- Job: the hinge pin of a sprung wheel arm under a lobby robot. The arm rocks about 5° each way whenever the floor is uneven.
- Datum: outer face of one fork cheek, along the pin's axis.
- Fork: cheeks from 0 to 10 mm and from 41.2 to 51.2 mm, both with reamed 10 mm holes.
- Arm between them: two flanged bronze bushes, bore 10 mm, each 11.5 mm long, with 0.2 mm of end play in all.
- Load: up to 145 N along the floor, from the wheel motor's peak torque. It acts at the tyre, 59 mm to one side of the middle between the cheeks.
- The pin goes in from one side and must come out again with hand tools when the bushes wear.
- It sits 36 mm above floors that are mopped.
- 60 a year.

The bushes fix the diameter, so strength is no issue. Because the tyre stands to one side, one cheek takes 145 / 2 + 145 × 59 / 41.2 = 280 N. Over the 10.9 mm from its centre to the bush's, that bends the pin with 280 × 10.9 / 97 = 31 MPa. What matters is a clean running surface near wet floors. I turn it from 303 stainless, which machines easily and needs no plating that could wear off in the bushes.

The shank is 9.96 mm, so it slides through both reamed holes by hand. A 14 mm head, 3 mm thick, stops it at one cheek. Beyond the other cheek, 51.3 mm from the head, is a groove 8 mm in diameter and 1.05 wide for a standard 1 mm E-clip. That leaves 0.15 mm of end play and lets the pin out with a screwdriver. The last 0.8 mm is tapered to find the second bush and cheek. The bar is held between chuck and tailstock, so shank and groove are cut in one clamping.

The part in build123d (millimetres):

```python
"""Pivot pin."""

from build123d import *

SWING_WIDTH = 28
PIVOT_D = 10
BUSH_FLANGE = 1.5
FORK_GAP = SWING_WIDTH + 2 * BUSH_FLANGE + 0.2
FORK_CHEEK = 10
FORK_WIDTH = FORK_GAP + 2 * FORK_CHEEK


def outline(corners, plane=Plane.XY):
    """A face through corners (u, v), or (u, v, radius) where the corner is round."""
    face = Face(Wire.make_polygon([corner[:2] for corner in corners]))
    for u, v, radius in (corner for corner in corners if len(corner) == 3):
        face = face.fillet_2d(radius, [face.vertices().sort_by_distance((u, v, 0))[0]])
    return plane * (face if face.normal_at().Z > 0 else -face)


def turned(profile, mode=Mode.ADD):
    """Revolves corners (diameter, z), or (diameter, z, radius), about z."""
    revolve(outline([(d / 2, *rest) for d, *rest in profile], Plane.XZ), Axis.Z, mode=mode)


CLIP_GROOVE, CLIP_T = 8, 1  # DIN 6799 8
PIVOT_PIN = [(0, -3), (13, -3), (14, -2.5), (14, 0), (PIVOT_D - 0.04, 0), (PIVOT_D - 0.04, FORK_WIDTH + 0.1), (CLIP_GROOVE, FORK_WIDTH + 0.1), (CLIP_GROOVE, FORK_WIDTH + 0.15 + CLIP_T),
             (PIVOT_D - 0.04, FORK_WIDTH + 0.15 + CLIP_T), (PIVOT_D - 0.04, FORK_WIDTH + 3.2), (PIVOT_D - 1.6, FORK_WIDTH + 4), (0, FORK_WIDTH + 4)]

with BuildPart() as pin:
    turned(PIVOT_PIN)

result = pin.part
```
